This piece frames and carries the control panel, whose centre is only 442 mm above the floor; operators stand. 600 a year, damp, wiped daily, relays behind, so flame-retardant.

x right, y up; the cabinet from the panel's centre, all else along the panel's face from the face's own centre, 1.5 mm lower:
- Cabinet: window 346 × 142; flat seat 382 × 182 with a foam seal; eight M5 nuts, four columns 118.5 apart, two rows 157 apart.
- Board: 205 × 100 at x 38, its front 10 behind the panel's front face; holes three by two, 97 × 88 apart.
- Gauge: 58 diameter at (−112, −2), three holes on a 72 circle.
- Display: 26 × 22 at (12.5, 18.5).
- Keys: 16 square, y −21, x −45.5, −18, 2.5, 23, 43.5, 94.
- Lamps: 3 mm; x −5, y −0.5, 9.5, 19.5, 29.5; y 20.5, x 75.5, 94.5, 113.5.

A glued film covers the face.

Seen from above, a vertical panel at knee height is hard to read. The face is therefore tilted 8° upward and set about 19 mm behind the flange's front in a well, which also shields the film's edges.

Flange, well, face, openings and nine screw posts make one injection moulding in flame-retardant ABS. The mould opens square to the tilted face, so openings and posts draw straight. The flange's edge is sloped to suit.

The flange is 378 × 178 mm and 3 mm thick, and leaves 2 mm all round in its seat. Eight 6 mm holes match the nuts. The well is 340 × 138 mm outside and passes through the window.

The face is 2.5 mm thick. Posts of 6.6 mm diameter reach 10 mm behind its front and hold board and gauge on tapping screws. Their 2.3 mm pilot holes stop 1.5 mm below the front, so the face stays closed under the film. Openings have 0.3 to 0.4 mm of play around gauge, display and keys.

The part in FreeCAD (millimetres):

```python
"""Bezel. The origin is the centre of the tilted face's front, with z out of the face; it lies 1.5 mm below the panel's centre and 16 mm behind the flange's back."""

import math

import FreeCAD as App
import Part
from FreeCAD import Vector

BEZEL = (378, 178)
BEZEL_R = 14
BEZEL_T = 3
BEZEL_SCREW_PITCH = (118.5, 157)
WELL, WELL_R, WELL_LIP_R, FACE, FACE_DEPTH, FACE_TILT = (336, 134), 3, 2, (319, 120), 16, 8
FACE_T = 2.5
BOARD_DEPTH = 10
GAUGE_AT = (-112, -2)
GAUGE_D = 58
GAUGE_CIRCLE = 72
BEZEL_PARTING, BEZEL_RELIEF = 0.5, 30
WELL_WALL, BEZEL_BLEND, BEZEL_HOLE_D, POST_D, POST_FLOOR, PILOT_FLOOR_R = 2, 1, 6, 6.6, 1.5, 0.7
KEYS = {"stop key": -45.5, "vacuum key": -18, "seal key": 2.5, "up key": 23, "down key": 43.5, "heat key": 94}
KEY_Y, KEY_W = -21, 16
DISPLAY_AT, DISPLAY = (12.5, 18.5), (26, 22)
LAMPS = [(-5, -0.5 + 10 * k) for k in range(4)] + [(75.5 + 19 * k, 20.5) for k in range(3)]
BOARD_X = 38
BOARD_HOLE_PITCH = (97, 88)
TAPPING_PILOT_D = 2.3
UP = Vector(0, 0, 1)


def offset(place, distance):
    """The place moved along its own z."""
    return place * App.Placement(UP * distance, App.Rotation())


def rounded(width, height, radius, place=App.Placement(), centre=(0, 0)):
    """Wire of a rectangle with round corners."""
    x, y = centre
    w, h = width / 2 - radius, height / 2 - radius
    corners = [(x + w, y + h), (x - w, y + h), (x - w, y - h), (x + w, y - h)]
    arcs = [Part.makeCircle(radius, Vector(cx, cy, 0), UP, 90 * k, 90 * k + 90) for k, (cx, cy) in enumerate(corners)]
    edges = []
    for k, arc in enumerate(arcs):
        edges += [arc, Part.makeLine(arc.Vertexes[-1].Point, arcs[(k + 1) % 4].Vertexes[0].Point)]
    outline = Part.Wire(edges)
    outline.Placement = place
    return outline


def edges_on(shape, place, width, height):
    """Edges in the xy plane of a place, within width by height about its origin."""
    found = []
    for edge in shape.Edges:
        p = place.inverse().multVec(edge.CenterOfMass)
        if abs(p.z) < 1e-3 and abs(p.x) < width / 2 + 0.01 and abs(p.y) < height / 2 + 0.01:
            found.append(edge)
    return found


def bezel_screws():
    dx, dy = BEZEL_SCREW_PITCH
    return [((i - 1.5) * dx, (j - 0.5) * dy) for i in range(4) for j in range(2)]


FACE_PLACE = App.Placement(Vector(0, -1.5, -FACE_DEPTH), App.Rotation(Vector(1, 0, 0), -FACE_TILT))  # the sloping face, from the back of the bezel's flange


def board_holes():
    dx, dy = BOARD_HOLE_PITCH
    return [(BOARD_X + (i - 1) * dx, (j - 0.5) * dy) for i in range(3) for j in range(2)]


def gauge_holes(centre=(0, 0)):
    r = GAUGE_CIRCLE / 2
    angles = [math.radians(90 + 120 * k) for k in range(3)]
    return [(centre[0] + r * math.cos(a), centre[1] + r * math.sin(a)) for a in angles]


def face_windows():
    """Openings for gauge, display, lamps and keys."""
    windows = [Part.Wire(Part.makeCircle(GAUGE_D / 2 + 0.3, Vector(*GAUGE_AT, 0)))]
    windows.append(rounded(DISPLAY[0] + 0.6, DISPLAY[1] + 0.6, 3, centre=DISPLAY_AT))
    windows += [Part.Wire(Part.makeCircle(1.8, Vector(x, y, 0))) for x, y in LAMPS]
    windows += [rounded(KEY_W + 0.8, KEY_W + 0.8, 2.4, centre=(x, KEY_Y)) for x in KEYS.values()]
    return [Part.Face(window) for window in windows]


def bezel_well():
    """The recess between the flange's front and the sloping face."""
    well = Part.makeLoft([rounded(*WELL, WELL_R, offset(FACE_PLACE.inverse(), BEZEL_T)), rounded(*FACE, WELL_R)], True, True)
    return well.makeFillet(BEZEL_BLEND, edges_on(well, App.Placement(), *FACE))


flange = FACE_PLACE.inverse()
front = offset(flange, BEZEL_T)
back = offset(App.Placement(), -FACE_T)
posts = board_holes() + gauge_holes(GAUGE_AT)

# flange, drafted both ways from its parting line
sections = []
for height, inset in (
    (0, BEZEL_PARTING * math.tan(math.radians(BEZEL_RELIEF))),
    (BEZEL_PARTING, 0),
    (BEZEL_T, (BEZEL_T - BEZEL_PARTING) * math.tan(math.radians(FACE_TILT + 1.5))),
):
    sections.append(rounded(BEZEL[0] - 2 * inset, BEZEL[1] - 2 * inset, BEZEL_R - inset, offset(flange, height)))
part = Part.makeLoft(sections, True, True)
part = part.makeFillet(BEZEL_BLEND, edges_on(part, front, *BEZEL))

# wall and floor around the well
well_outer = [s + 2 * WELL_WALL for s in WELL]
face_outer = [s + 2 * WELL_WALL for s in FACE]
wall = Part.makeLoft([rounded(*well_outer, WELL_R + WELL_WALL, flange), rounded(*face_outer, WELL_R + WELL_WALL, back)], True, True)
part = part.fuse(wall).removeSplitter()
part = part.makeFillet(BEZEL_BLEND, edges_on(part, flange, *well_outer))
part = part.makeFillet(WELL_WALL + BEZEL_BLEND, edges_on(part, back, *face_outer))
part = part.cut(bezel_well()).removeSplitter()
part = part.makeFillet(WELL_LIP_R, edges_on(part, front, *WELL))

# posts
post_h = BOARD_DEPTH - FACE_T
post_tip_r = POST_D / 2 - post_h * math.tan(math.radians(1))
part = part.fuse([Part.makeCone(POST_D / 2, post_tip_r, post_h, Vector(x, y, -FACE_T), -UP) for x, y in posts]).removeSplitter()
roots = [e for e in part.Edges if len(e.Vertexes) == 1 and abs(e.CenterOfMass.z + FACE_T) < 1e-3]
part = part.makeFillet(BEZEL_BLEND, roots)

# pilot holes with a rounded floor
pilot_h = BOARD_DEPTH - POST_FLOOR
pilot = Part.makeCylinder(TAPPING_PILOT_D / 2, pilot_h)
pilot = pilot.makeFillet(PILOT_FLOOR_R, [e for e in pilot.Edges if abs(e.CenterOfMass.z - pilot_h) < 1e-3])
part = part.cut([pilot.translated(Vector(x, y, -BOARD_DEPTH)) for x, y in posts])

part = part.cut([window.extrude(Vector(0, 0, -FACE_T)) for window in face_windows()])

screw_holes = []
for x, y in bezel_screws():
    start = flange.multVec(Vector(x, y, BEZEL_T / 2)) - UP * (1.5 * BEZEL_T)
    screw_holes.append(Part.makeCylinder(BEZEL_HOLE_D / 2, 3 * BEZEL_T, start))
part = part.cut(screw_holes).removeSplitter()

result = part
Part.show(result)
```
